A link pushes on the fork-shaped jaw of a grapple through a 35 mm pin. This piece holds the pin's lower end inside the jaw. Origin on the jaw's pivot axis, x along the jaw, z from mid-height.

The pin is at (87, 27). The link's eye occupies z 23.9 to 66; the pin's other end is held above it, so half of the link's 110 kN comes here. Available to weld to: a 15.9 mm middle plate at z 7 to 22.9, with an edge at x 45 from y -82 to -36, and from there one along y -36 back to x 33; and a folded web, whose inner face runs along y -82 to a bend at x 123 (inside radius 18) and then up to (151, -20). A bar closes the corner above, with its underside at y -20 from x 130 on.

A stub pin's flag passes along the pivot axis: keep out of a 32 mm radius there, and of 12 mm round (16, -45). Yearly need: 60.

The pin stands in the open, but there is a corner of steel just below it, between the middle plate, both legs of the web and the bar. The lug fills that corner, and is welded to the middle plate and the web.

It is laser-cut S355 of 15.88 mm, the middle plate's own thickness, and lies level with it. Its top is then 1 mm below the link's eye. The corner at the web's bend is rounded to suit the fold.

Round the pin the lug has a radius of 34 mm, which leaves 16.5 mm of metal on each side of the hole. With 55 kN that is 55,000 / (2 × 16.5 × 15.88) = 105 MPa, and the pin bears with 99 MPa, both well within S355. The left edge stays 42 mm from the pivot axis, 10 mm clear of the flag's head.

The hole is drilled in line through the welded jaw, so that it matches the pin's upper seat.

CAD program (OpenSCAD, mm):

```openscad
// Upper link lug. x and y run from the jaw's pivot axis; z = 0 is the lug's underside, 7 mm above the jaw's mid-height.

$fn = 96;

T8 = 7.94;
T16 = 15.88;
BEND_R = 18;  // inside radius
SEAM = 0.1;  // root gap where a cut edge meets a curved or folded face
eps = 0.01;

function polar(r, angle, about = [0, 0]) = about + r * [cos(angle), sin(angle)];
function heading(a, b) = atan2(b[1] - a[1], b[0] - a[0]);

CRANK_PIN = 35;
FORK_ROOT = 130;
FORK_LINK = polar(91, 17);
FORK_HEEL = [-69, -86];
FORK_WEB = [[128, FORK_HEEL[1] - T8 / 2], [158, -23.35]];  // its bend and its end
RIB_END = 45;
// inside the web the rib curls round a stub pin's flag, and the link's lug is welded to this horn
HORN_X = 33;
HORN_Y = -36;
MIDDLE_T = T16;
LUG_R = 34;

rise = heading(FORK_WEB[0], FORK_WEB[1]);
bend_r = BEND_R - SEAM;
bend_centre = FORK_WEB[0] + (T8 + BEND_R) * [-tan(rise / 2), 1];
toe = polar(-1, rise, polar(T8 + SEAM, rise + 90, FORK_WEB[1]));
x = RIB_END + SEAM;
y = HORN_Y + SEAM;
shoulder = [FORK_ROOT - 2, toe[1]];

module outline() {
    // the lug's eye, running down to the horn and the shoulder
    hull() {
        translate(FORK_LINK) circle(LUG_R);
        polygon([[HORN_X, y], [x, y], shoulder]);
    }
    // the foot, rounded to sit in the web's bend
    bend_steps = 24;
    polygon([
        [x, y],
        [x, bend_centre[1] - bend_r],
        for (i = [0 : bend_steps]) polar(bend_r, -90 + rise * i / bend_steps, bend_centre),
        toe,
        shoulder,
        FORK_LINK
    ]);
}

difference() {
    linear_extrude(MIDDLE_T) outline();
    translate([FORK_LINK[0], FORK_LINK[1], -eps])
        cylinder(d = CRANK_PIN, h = MIDDLE_T + 2 * eps);
}
```
